- Braces the back of a deep-sea instrument's vertical slide, between its foot plate and its crosshead, and carries small parts.
- Datum: the crosshead's rear face, at the foot plate's top. Sizes are in mm.
- Below: M6 screws come up 20, 100 and 175 behind the datum.
- Above: the crosshead's rear face has M6 threads 465 and 487 up. Steel rods fix its height.
- On the front edge: two limit switches, centred 18 and 355 up, with screws 18 apart; a bottle holder with screws 425 and 437 up; a cable clip 301 up.
- A rail crosses 190 behind the datum, 260 to 290 up.
- 200 N under the sensors, 142 ahead of the rods, pushes the crosshead fore and aft with about 60 N.
- From 600 bar at 2 °C to a hot deck; 3 a year.

The plate must be stiff fore and aft, take screws in its edges and ignore seawater. It is routed from 30 mm HDPE. It is 235 mm deep at the foot and tapers to a neck 20 mm deep, and the taper passes well in front of the rail. At the neck's root, 60 N × 103 mm gives 3.1 MPa, and a 12 mm radius eases the corner.

HDPE moves more than steel. I estimate that the plate ends 4 mm shorter than the rods at depth and 1.3 mm longer on a hot deck. The neck therefore has two slots, 9.2 mm wide with 7 mm of travel, for 9 mm sleeves round the upper screws. It can slide up and down but not sideways.

The foot has three M6 threads 18 mm deep. The outer two are 155 mm apart and, by the same estimate, draw 1.3 mm closer at depth, but round 6.6 mm holes in the foot plate allow only 0.6 mm, and the screws would strain their threads. I therefore ask the foot plate's designer for slots 6.6 mm wide and 8 mm long, fore and aft, at the front and rear screws. They give each screw 1 mm either way, and the longer span to the middle screw needs 80 × 4/476 = 0.7 mm. The middle screw keeps its round hole and holds the plate's place. Pilot holes in the front edge take tapping screws. A pocket 22 mm deep leaves an 8 mm web and saves about 0.5 kg.

The part in OpenSCAD (millimetres):

```openscad
// Side plate. Lies flat: x runs to the rear, y is the height above the foot plate, z the thickness. x = 0 is the rods' axis, 40 in front of the brief's datum.

$fn = 96;
eps = 0.01;

SOCKET_L = 80;
LOW_Z = SOCKET_L;  // height of the instrument's bottom rails above the tips of its feet
SADDLE_PAD = 22;
FOOT_Z = LOW_Z + SADDLE_PAD;
FOOT_T = 15;
FOOT_TOP = FOOT_Z + FOOT_T;
HEAD_Z = 570;
HEAD_H = 48;
HEAD_BACK = 40;
HEAD_TOP = HEAD_Z + HEAD_H;
HEAD_ROWS = [12, 34];
PLATE_X = 82;
PLATE_T = 30;
PLATE_BACK = 275;
PLATE_NECK = 20;
PLATE_KNEE = 373;
PLATE_HEEL = 14;
PLATE_OUTLINE = [
    [HEAD_BACK, 0],
    [PLATE_BACK, 0],
    [PLATE_BACK, PLATE_HEEL],
    [HEAD_BACK + PLATE_NECK, PLATE_KNEE],
    [HEAD_BACK + PLATE_NECK, HEAD_TOP - FOOT_TOP],
    [HEAD_BACK, HEAD_TOP - FOOT_TOP]
];
PLATE_POCKET = [[62, 26], [252, 26], [131, 228], [62, 228]];
POCKET_R = 9;
POCKET_DEPTH = 22;
PLATE_SCREW_Y = [60, 140, 215];  // the first and last need slots in the foot plate, 6.6 x 8, as the HDPE shrinks between them
NECK_SLIDE = [-2, 5];
NECK_SLEEVE_D = 9;
NECK_PLAY = 0.2;
REED_X = 89;
REED_PITCH = 18;
CLIP_Z = 418;
LIFT = [-170, 145];
CAR_Z = 295;
MAGNET_AT = [88, 21];
REED_REACH = 11;  // a limit switch opens this far before the magnet is abreast of it, and stays open to the stop
REED_Z = [
    CAR_Z + MAGNET_AT[1] + LIFT[0] - REED_REACH,
    CAR_Z + MAGNET_AT[1] + LIFT[1] + REED_REACH
];
SHELF_Z = 533;
SHELF_SCREW_X = 93;
SHELF_ROWS = [9, 21];
PITCH = 1;  // M6

// Each pilot: height, depth in the plate's thickness, diameter
PLATE_PILOTS = [
    for (z = REED_Z, dz = [-REED_PITCH / 2, REED_PITCH / 2])
        [z + dz - FOOT_TOP, REED_X - PLATE_X, 2.2],
    for (z = SHELF_ROWS)
        [SHELF_Z + z - FOOT_TOP, SHELF_SCREW_X - PLATE_X, 3.2],
    [CLIP_Z - FOOT_TOP, PLATE_T / 2, 2.2]
];
PLATE_THREAD = 18;
PLATE_PILOT_DEPTH = 16;
KNEE_R = 12;
NECK_SLOT_W = NECK_SLEEVE_D + NECK_PLAY;

// Goes down from z = 0.
module hole(d, depth) {
    translate([0, 0, -depth])
        cylinder(d = d, h = depth + eps);
}

// A blind thread, and its core hole three pitches deeper.
module tapped(d, depth, pitch) {
    hole(d, depth);
    hole(d - pitch, depth + 3 * pitch);
}

module outline() {
    offset(r = -KNEE_R) offset(delta = KNEE_R)
        polygon(PLATE_OUTLINE);
}

module pocket() {
    translate([0, 0, PLATE_T - POCKET_DEPTH])
        linear_extrude(POCKET_DEPTH + eps)
            offset(r = POCKET_R) offset(delta = -POCKET_R)
                polygon(PLATE_POCKET);
}

module neck_slot(row) {
    hull()
        for (end = NECK_SLIDE)
            translate([HEAD_BACK - eps, HEAD_Z + row + end - FOOT_TOP, PLATE_T / 2])
                rotate([0, 90, 0])
                    cylinder(d = NECK_SLOT_W, h = PLATE_NECK + 2 * eps);
}

difference() {
    linear_extrude(PLATE_T) outline();

    pocket();

    for (x = PLATE_SCREW_Y)
        translate([x, 0, PLATE_T / 2])
            rotate([90, 0, 0])
                tapped(6, PLATE_THREAD, PITCH);

    for (row = HEAD_ROWS)
        neck_slot(row);

    for (p = PLATE_PILOTS)
        translate([HEAD_BACK, p[0], p[1]])
            rotate([0, -90, 0])
                hole(p[2], PLATE_PILOT_DEPTH);
}
```
